We need the piece that joins a machine's front console to its base frame, one at each side, so 400 a year. The console weighs about 2 kg and comes off at every service.

Take the front end of the frame's side as datum, with heights from its lower edge and depths inward from its outer face. That end has two M4 threads, 12 mm deep, at heights 20 and 83, both 7.5 mm inward. The console's flank is 1.5 mm sheet, flush with the frame outside. Its two M4 screws come in from the side, 12 mm ahead of the datum, at heights 34 and 70.

You have 21 mm ahead of the frame, and heights from 0 to 92. It is dry indoors.

The block has to take screws in two directions: from the front into the frame, and from the side through the console's flank. A solid bar does both without a weld or a bend. It is 6061 flat bar, 20 x 12 mm, sawn to 79 mm, drilled and anodised.

The frame screws run through the middle of the 12 mm width. That puts the outer face 1.5 mm in from the frame's, right behind the sheet. Their heads are sunk by 9 mm, so an M4 x 20 grips 11 mm of block and has 9 mm left for the frame's thread.

The cross threads go right through. The same block then serves left and right, and the console's screws can have up to 12 mm of thread, which suits screws that are undone often. The cross holes lie 14 and 13 mm in height from the frame screws, so they miss the counterbores.

The block also screws to the frame upside down, and its cross threads are then 1 mm too low for the console's screws. So a drill point, 3 mm wide and 1 mm deep, marks the middle of the upper end face; it goes upward on both sides. It leaves 3 mm of metal above the upper counterbore.

The model, in CadQuery:

```python
"""Console block. The same block serves on both sides: the cross holes go right through.

x = 0 is the front end of the frame's side, and the block lies ahead of it, toward -x.
y = 0 is the middle of the block's width, 7.5 inward from the frame's outer face.
z is the height from the frame's lower edge; only CONSOLE_SCREWS counts it from the floor, FOOT_H below that edge.
"""

import cadquery as cq

CLEAR = {3: 3.4, 4: 4.5, 5: 5.5, 6: 6.6, 8: 9}
COUNTERBORE = {3: 6.5, 4: 8, 5: 9.5, 8: 14}

FOOT_H = 20
SHEET = 1.5
SIDE_END_HOLES = [(7.5, 20), (7.5, 83)]  # inward from the outer face, up from the lower edge
CONSOLE_SCREWS = [(-12, 54), (-12, 90)]
CONSOLE_BLOCK, CONSOLE_BLOCK_SINK = ((-20, 0), (SHEET, 13.5), (12, 91)), 9
CONSOLE_BLOCK_MARK = (3, 1)  # width and depth of the drill point that shows the upper end

(x0, x1), (y0, y1), (z0, z1) = CONSOLE_BLOCK
width = y1 - y0
middle = (x0 + x1) / 2

mark = cq.Solid.makeCone(
    0,
    CONSOLE_BLOCK_MARK[0] / 2,
    CONSOLE_BLOCK_MARK[1],
    pnt=cq.Vector(middle, 0, z1 - CONSOLE_BLOCK_MARK[1]),
)

piece = (
    cq.Workplane("XY", origin=(middle, 0, (z0 + z1) / 2))
    .box(x1 - x0, width, z1 - z0)
    .faces("<X")
    .workplane(origin=(x0, 0, 0))
    .pushPoints([(0, height) for _, height in SIDE_END_HOLES])
    .cboreHole(CLEAR[4], COUNTERBORE[4], CONSOLE_BLOCK_SINK)
    .copyWorkplane(cq.Workplane("XZ", origin=(0, -width / 2, 0)))
    .pushPoints([(x, height - FOOT_H) for x, height in CONSOLE_SCREWS])
    .hole(4)
    .cut(cq.Workplane(obj=mark))
)

result = piece
```
